We need the piece that spreads light behind a gauge's dial and carries that dial. Heights are from the circuit board's front face; x is right and y up from the needle's axis.

- Dial: 52.6 mm across, underside at 6.5 mm, held by two 1.4 × 5 mm screws at (±23.3, 0).
- Board: 52.6 mm across and 1.6 mm thick, with 4.0 mm holes at (-16.2, 6.8) and (15, -15). Thread-forming 2.2 mm screws come through from behind, their tips at 5.4 mm. This piece must centre itself in those holes.
- Display: 22.5 × 10 × 6 mm, centred at (0, -16.9), under a 24.5 × 12 × 0.3 mm film that the dial shuts in.
- Lamp: 3 mm, at (21, -6.5).
- An 8 mm light path on the axis.
- White LEDs on the board, under a scale whose marks start 20.3 mm out. It runs over the top, from 125° left of it to 86° right of it.

The surrounding bore is 53.2 mm. A plug may push the board forward with 30 N. Cabin use to 70 °C; 20,000 a year; moulds without slides.

Opal polycarbonate diffuses the LEDs and takes formed threads, so one injection moulding does both jobs. It is a cup with a 1.5 mm face and 1.2 mm walls. The rim stands on the board and backs it when a plug is pushed in.

Two 5 mm bosses take the board screws; the left one stays inside the inner ends of the marks. Their 3.85 mm spigots enter the 4.0 mm holes by 1.2 mm and centre the cup. Behind its point, each screw has 4.8 mm of full thread, 2.2 diameters. Smaller bosses joined to the rim take the dial screws.

The display's opening has 0.35 mm of play a side. Round it, a 0.3 mm deep seat holds the film flush under the dial, with no spare depth. All openings run along the pull. A 0.5 mm flat on the rim keeps the gate's mark off the surrounding bore, and the wall behind it steps in to stay even.

CAD program (CadQuery, mm):

```python
"""Light guide. Opal cup that spreads the light, and carries the dial and the filter.

z = 0 is the dial's face; the board's front face, from which the brief counts heights, is at z = -7.
"""

import math

import cadquery as cq

DRAFT = 1
WALL, THIN_WALL, ROOT_R = 1.5, 1.2, 0.4
GATE_FLAT = 0.5  # on the rim: the gate's vestige stays inside the rim's circle
PLAY = 0.35
DIAL_T = 0.5
FILTER_T = 0.3
BOARD_FRONT = -7
STACK_D = 52.6  # dial, light guide and board
POSTS = [(-16.2, 6.8), (15, -15)]  # clear of the scale's light
BOSS_D, BOARD_PILOT_D, DIAL_PILOT_D = 5, 1.95, 1.2
SPIGOT_D = 3.85
SPIGOT_H = 1.2
DIAL_BOSS, DIAL_BOSS_Z = (4.3, 3.4), -5.3
WINDOW_AT = (0, -16.9)
DIAL_SCREW_R = 23.3
DIAL_SCREWS = [(-DIAL_SCREW_R, 0), (DIAL_SCREW_R, 0)]
LAMP_AT = (21, -6.5)
LAMP_D = 3
LIGHT_HOLE_D = 8
FILTER, FILTER_R, FILTER_PLAY = (24.5, 12), 2, 0.15
DISPLAY = (22.5, 10, 6)  # body of a 0.28 inch module


def level(z):
    return cq.Workplane("XY", origin=(0, 0, z))


def flatted_disc(z, radius, flat_y):
    x = math.sqrt(radius**2 - flat_y**2)
    return level(z).moveTo(x, flat_y).threePointArc((0, radius), (-x, flat_y)).close()


height = -DIAL_T - BOARD_FRONT
guide = flatted_disc(BOARD_FRONT, STACK_D / 2, GATE_FLAT - STACK_D / 2).extrude(height, taper=DRAFT)

# the wall stays even behind the gate's flat
cavity = flatted_disc(
    BOARD_FRONT, STACK_D / 2 - THIN_WALL, GATE_FLAT + THIN_WALL - STACK_D / 2
).extrude(height - WALL, taper=DRAFT)
guide = guide.cut(cavity)

# bosses for the board screws
bosses = level(BOARD_FRONT).pushPoints(POSTS).circle(BOSS_D / 2).extrude(height - WALL, taper=-DRAFT)
guide = guide.union(bosses)
guide = guide.edges().filter(lambda e: abs(e.Center().z + DIAL_T + WALL) < 0.1).fillet(ROOT_R)

spigots = level(BOARD_FRONT).pushPoints(POSTS).circle(SPIGOT_D / 2).extrude(-SPIGOT_H)
guide = guide.union(spigots)

# bosses for the dial screws, joined to the rim
dial_boss_x = DIAL_SCREW_R - DIAL_BOSS[1] / 2 + DIAL_BOSS[0] / 2
dial_bosses = (
    level(DIAL_BOSS_Z)
    .sketch()
    .push([(-dial_boss_x, 0), (dial_boss_x, 0)])
    .rect(*DIAL_BOSS)
    .reset()
    .vertices()
    .fillet(1)
    .finalize()
    .extrude(-DIAL_T - WALL - DIAL_BOSS_Z, taper=-DRAFT)
)
guide = guide.union(dial_bosses)

board_pilots = (
    level(BOARD_FRONT - SPIGOT_H)
    .pushPoints(POSTS)
    .circle(BOARD_PILOT_D / 2)
    .extrude(height + SPIGOT_H, taper=DRAFT / 2)
)
guide = guide.cut(board_pilots)

holes = (
    level(-DIAL_T)
    .pushPoints(DIAL_SCREWS)
    .circle(DIAL_PILOT_D / 2)
    .pushPoints([(0, 0)])
    .circle(LIGHT_HOLE_D / 2)
    .pushPoints([LAMP_AT])
    .circle(LAMP_D / 2 + PLAY)
    .extrude(-height)
)
window = (
    level(-DIAL_T)
    .center(*WINDOW_AT)
    .rect(DISPLAY[0] + 2 * PLAY, DISPLAY[1] + 2 * PLAY)
    .extrude(-height)
    .edges("|Z")
    .fillet(0.5)
)
guide = guide.cut(holes).cut(window)

# seat in which the dial shuts the filter
seat = (
    level(-DIAL_T)
    .center(*WINDOW_AT)
    .rect(FILTER[0] + 2 * FILTER_PLAY, FILTER[1] + 2 * FILTER_PLAY)
    .extrude(-FILTER_T)
    .edges("|Z")
    .fillet(FILTER_R + FILTER_PLAY)
)
guide = guide.cut(seat)

result = guide
```
